Needed: the closed end of a damper box in an air register, 300,000 a year. It carries one end of three turning blades and holds two rails in place.

Depths are from the front of the register's face, heights from its centre.
- Blade axles: at depth 24 mm, heights 28.5, 2.5 and -23.5 mm. They are pressed sheet with a turning circle of 3.2 mm and reach 1.8 mm past the plate's inner surface.
- Rails: 0.6 mm sheet ending against the inner surface, reaching back to depth 26.5 mm. Their lugs, 5 mm long, are folded over outside. Upper lug: depth 5.5 to 21.5, height 44.9 to 45.5 mm. Lower lug: depth 5.5 to 19.5, height -45.5 to -44.9 mm.
- Face: back surface at depth 0.6 mm. Its outermost louvre leans back over the plate's front edge, to depth 1.15 mm at the plate's inner surface.
- Duct: 101.6 mm high, up to 1.5 mm off centre.
- Up to 160 N on one bearing, if something jams a blade at this end.
- Painted after assembly, about 0.03 mm a side.

A flat blank is enough here: 1.2 mm DC01, pierced and blanked in one compound die, so that bearings and slots keep their places to each other.

The bearing holes are 3.4 mm, which gives the axles 0.2 mm of play before paint and about 0.1 mm after it. The full 160 N is 160 / (3.2 x 1.2) = 42 MPa on the hole's edge, so no bushes are needed.

The lug slots are 16.1 and 14.1 mm long, 0.1 mm over the lugs. They are 1.2 mm high although the lugs are only 0.6 mm, because a punch thinner than the sheet would break easily. That leaves 1.8 mm of metal outside each slot, one and a half thicknesses. The plate is then 95.2 mm high, 3.2 mm clear of a centred duct at top and bottom. It runs from depth 1.5 mm, clear of the face, to 28 mm, just behind the rails.

The model, in FreeCAD:

```python
"""End plate."""

import FreeCAD as App
import Part
from FreeCAD import Vector

BLADE_PITCH = 26
AXLE_Y, AXLE_Z = 24, 2.5  # the middle blade's axle
AXLES = [AXLE_Z + i * BLADE_PITCH for i in (1, 0, -1)]
BOX_H = 91
RAIL_T = 0.6
LUG_Y = 5.5
LUG_PLAY = 0.1
UPPER_LUG, LOWER_LUG = 16, 14  # their widths differ, so that the box goes together one way only
PLATE_T, PLATE_H, PLATE_FRONT, PLATE_Y = 1.2, 95.2, 1.5, 28  # the front edge lies just behind the outermost louvre
CORNER_R = 1
BEARING_D = 3.4
LUG_SLOTS = [(LUG_Y + w / 2, way * (BOX_H - RAIL_T) / 2, w + LUG_PLAY) for w, way in ((UPPER_LUG, 1), (LOWER_LUG, -1))]


plate = Part.makeBox(PLATE_Y - PLATE_FRONT, PLATE_H, PLATE_T, Vector(PLATE_FRONT, -PLATE_H / 2, 0))
corners = [e for e in plate.Edges if e.BoundBox.ZLength > PLATE_T / 2]
plate = plate.makeFillet(CORNER_R, corners)

bearings = [Part.makeCylinder(BEARING_D / 2, PLATE_T, Vector(AXLE_Y, z, 0)) for z in AXLES]
plate = plate.cut(bearings)

for y, z, length in LUG_SLOTS:
    plate = plate.cut(Part.makeBox(length, PLATE_T, PLATE_T, Vector(y - length / 2, z - PLATE_T / 2, 0)))

result = plate
Part.show(result)
```
